Loose needles surround each of three trunnions in a drive shaft's joint. A retainer keeps them in and stops the roller from coming off while the joint is apart. Heights are from the shaft's axis, along the trunnion.

- Trunnion: 18.5 mm in diameter, tip at 29 mm.
- Needles: 2 mm thick, ends at 26.1 mm.
- Wire clip above the retainer: underside at 26.75 mm, 19.5 mm outside.
- Roller: bore 22.55 mm, with 0.3 mm chamfers. Its outer face travels out to 28.3 mm in use and must not be hindered up to there.
- Free height to 29 mm, out to 12 mm from the trunnion's axis, with the joint fully bent.
- Needle ends rub on it in grease.
- 600,000 a year.

The roller has to pass the needles' ends and still be caught further out, so a flat washer will not do. A shallow cup will: its floor covers the needles, its wall fits inside the roller's bore, and its lip stands above.

Between needles and clip there is 0.65 mm. Sheet of 0.46 mm leaves about 0.1 mm of play on each side. The cup is 22.3 mm outside, so the 22.55 mm bore slides over it. The lip's underside sits at 28.45 mm, just past the roller's travel, and reaches 23.4 mm across, 0.4 mm beyond the bore all round, which is just past its chamfer. The hole is 18.7 mm, to go over the trunnion.

DC01 draws easily to this shape, with 0.4 mm inside bends. At 600,000 a year it is blanked, drawn and pierced in press tools, then case hardened against the rubbing needles and tumbled.

The part in OpenSCAD (millimetres):

```openscad
// Needle retainer: z = 0 on the underside of its floor, 26.2 mm from the shaft's axis, and the lip outward at +z.

$fn = 96;

RETAINER_D = 22.3;
RETAINER_BORE = 18.7;
RETAINER_T = 0.46;
RETAINER_H = 2.25;
RETAINER_LIP = 0.55;  // its lip stops the roller
RETAINER_BEND = 0.4;

r = RETAINER_D / 2;
t = RETAINER_T;
bend = RETAINER_BEND;
h = RETAINER_H;
lip = RETAINER_LIP;
outer_bend = bend + t;

// Points of a quarter arc about a centre, both ends included
function arc(centre, radius, start, end, steps = $fn / 4) = [
    for (i = [0 : steps])
        let (a = start + (end - start) * i / steps)
        centre + radius * [cos(a), sin(a)]
];

module retainer() {
    floor_bend = [r - outer_bend, outer_bend];
    lip_bend = [r + bend, h - bend];

    rotate_extrude()
        polygon(concat(
            // The outside of the cup, from its bore to its lip
            [[RETAINER_BORE / 2, 0]],
            arc(floor_bend, outer_bend, -90, 0),
            arc(lip_bend, bend, 180, 90),
            [[r + lip, h]],
            // The inside, from its lip back to its bore
            [[r + lip, h + t]],
            arc(lip_bend, outer_bend, 90, 180),
            arc(floor_bend, bend, 0, -90),
            [[RETAINER_BORE / 2, t]]
        ));
}

retainer();
```
